This is the soft body of a gripper's suction cup; heights count up from its free sealing edge. It must seal on sheet, glass or board, at times slightly oily, flat or curved down to 55 mm radius, hold 96 N straight and 50 N sideways at 90 kPa of vacuum, sink at most 4 mm on flat work and stay in a 60 mm circle. From a metal flange at 17.5 mm a 16 mm spigot reaches down to 6.0 mm; its 18.5 mm collar has its catching face at 9.0 mm and a nose tapering to 15.5 mm, and hard valve tails below it, at 4.8 mm, must never touch the work. A stiff ring of 23.5 mm bore, 27 mm outside and 3.6 mm high, with a 25.7 mm lower mouth, must stay round the neck from 10 mm up; 5,000 cups a year are needed.

Sealing on oily and curved work asks for soft, oil-proof rubber: NBR, compression moulded.

The lip is 53 mm wide and seals on 49 mm, so 90 kPa gives an ideal 170 N against the 96 N needed. Its edge is 0.25 mm thick. The cone is thinnest, about 1.35 mm, at the rim of the 33 mm floor, and hinges there to follow curves.

Eight cleats, 6 mm wide, end 2.2 mm above the lip. They stop flat work 2.6 mm short of the valve tails, before the rubber gives, and leave air channels to a 19 mm well.

The neck's bore is 15.2 mm, 0.8 mm under the spigot, and seals by that grip. Its mouth opens to 17.4 mm to take the nose. The ledge lies at 9.3 mm, so the collar runs 0.3 mm past it and the rubber springs back behind.

Outside, a 23.7 mm groove grips the ring, and a 25.4 mm bead above keeps it there.

CAD program (CadQuery, mm):

```python
"""Cup."""

from math import hypot, radians, tan
import cadquery as cq

LIP_D, LIP_EDGE = 53, 0.25
STEP_FOOT_D, STEP_FOOT_Z = 43.8, 3.3
STEP_TOP_D, STEP_TOP_Z = 42.5, 4.9
CONE_ANGLE, CONE_BLEND = 32, 3
SHOULDER_D, SHOULDER_Z = 32, 10
BEAD_D, BEAD_Z, BEAD_ROUND = 25.4, 13.9, 0.2
CUP_H = 17.5
STROKE = 2.2  # the lip flattens, and spreads to 54.6, until the work lies on the cleats
LIP_LAND = 2  # the lip meets the work with this flat, and seals at its inner edge
DISH_D, DISH_Z, DISH_BLEND = 37, 2.5, 2  # root of the lip
FLOOR_D, FLOOR_BLEND = 33, 1  # the cone is thinnest at the rim of the dish's floor, and hinges there to wrap work of 55 radius
WELL_D, WELL_Z = 19, 6.5  # air well in the middle of the floor; the collar snaps into its upper end
CLEATS, CLEAT_W, CLEAT_EDGE = 8, 6, 0.3
CLEAT_FROM, CLEAT_TO = 10.5, 15  # radii; they leave the cone free
RUBBER_ROUND = 0.5
NECK_GRIP = 0.8  # the neck's bore is this much smaller than the spigot, and seals on it
NECK_MOUTH_D, NECK_LEAD = 17.4, 2.5  # wider than the collar's nose
LEDGE_PLAY, LEDGE_ROUND = 0.3, 0.3  # the collar runs this far past the neck's ledge, which then springs back behind it
RING_GRIP = 0.2  # the groove's floor is this much larger than the ring's bore
RING_BORE = 23.5
SPIGOT_D, SPIGOT_L = 16, 11.5
COLLAR_D = 18.5
COLLAR_H = 3
CATCH_Z = COLLAR_H - SPIGOT_L


def corners(section, *points):
    """The vertices of a section that lie at the given (radius, height) points."""
    return section.reset().vertices().filter(
        lambda v: any(abs(v.X - r) + abs(v.Y - z) < 1e-4 for r, z in points)
    )


def cup_cleat():
    """One radial cleat along +x, with a round inner end."""
    x, y = CLEAT_FROM + CLEAT_W / 2, CLEAT_W / 2
    return (
        cq.Workplane("XY", origin=(0, 0, STROKE))
        .moveTo(x, -y)
        .lineTo(CLEAT_TO, -y)
        .lineTo(CLEAT_TO, y)
        .lineTo(x, y)
        .threePointArc((CLEAT_FROM, 0), (x, -y))
        .close()
        .extrude(WELL_Z - STROKE)
        .edges("|Z and >X")
        .fillet(RUBBER_ROUND)
        .faces("<Z")
        .edges()
        .fillet(CLEAT_EDGE)
    )


groove_r = (RING_BORE + RING_GRIP) / 2
neck_r, ledge_z = (SPIGOT_D - NECK_GRIP) / 2, CUP_H + CATCH_Z + LEDGE_PLAY
cone_top = (SHOULDER_D / 2, STEP_TOP_Z + (STEP_TOP_D - SHOULDER_D) / 2 * tan(radians(CONE_ANGLE)))
floor_rim, dish_rim = (FLOOR_D / 2, WELL_Z), (DISH_D / 2, DISH_Z)
lip = [(LIP_D / 2 - LIP_LAND, 0), (LIP_D / 2, 0), (LIP_D / 2, LIP_EDGE), (STEP_FOOT_D / 2, STEP_FOOT_Z), (STEP_TOP_D / 2, STEP_TOP_Z)]
groove_root = (groove_r, SHOULDER_Z)
groove = [(SHOULDER_D / 2, SHOULDER_Z), groove_root, (groove_r, BEAD_Z)]
bead = [(BEAD_D / 2, BEAD_Z), (BEAD_D / 2, CUP_H)]
mouth = [(NECK_MOUTH_D / 2, CUP_H), (neck_r, CUP_H - NECK_LEAD)]
ledge = (neck_r, ledge_z)
well = [(COLLAR_D / 2, ledge_z), (WELL_D / 2, WELL_Z)]
cleat = cup_cleat()

section = cq.Sketch().polygon([*lip, cone_top, *groove, *bead, *mouth, ledge, *well, floor_rim, dish_rim, lip[0]])
section = corners(section, cone_top).fillet(CONE_BLEND)
section = corners(section, *bead).fillet(BEAD_ROUND)
section = corners(section, ledge).fillet(LEDGE_ROUND)
section = corners(section, groove_root, *well).fillet(RUBBER_ROUND)
section = corners(section, floor_rim).fillet(FLOOR_BLEND)
section = corners(section, dish_rim).fillet(DISH_BLEND)
cup = cq.Workplane("XZ").placeSketch(section.reset()).revolve(360, (0, 0, 0), (0, 1, 0))

# The cleats end the stroke and leave air channels between them
for i in range(CLEATS):
    cup = cup.union(cleat.rotate((0, 0, 0), (0, 0, 1), i * 360 / CLEATS))

# The floor's own round edges are centred on the axis, the cleat roots are not
cup = (
    cup.edges()
    .filter(lambda e: abs(e.Center().z - WELL_Z) < 1e-4 and hypot(e.Center().x, e.Center().y) > CLEAT_FROM)
    .fillet(RUBBER_ROUND)
)

result = cup
```
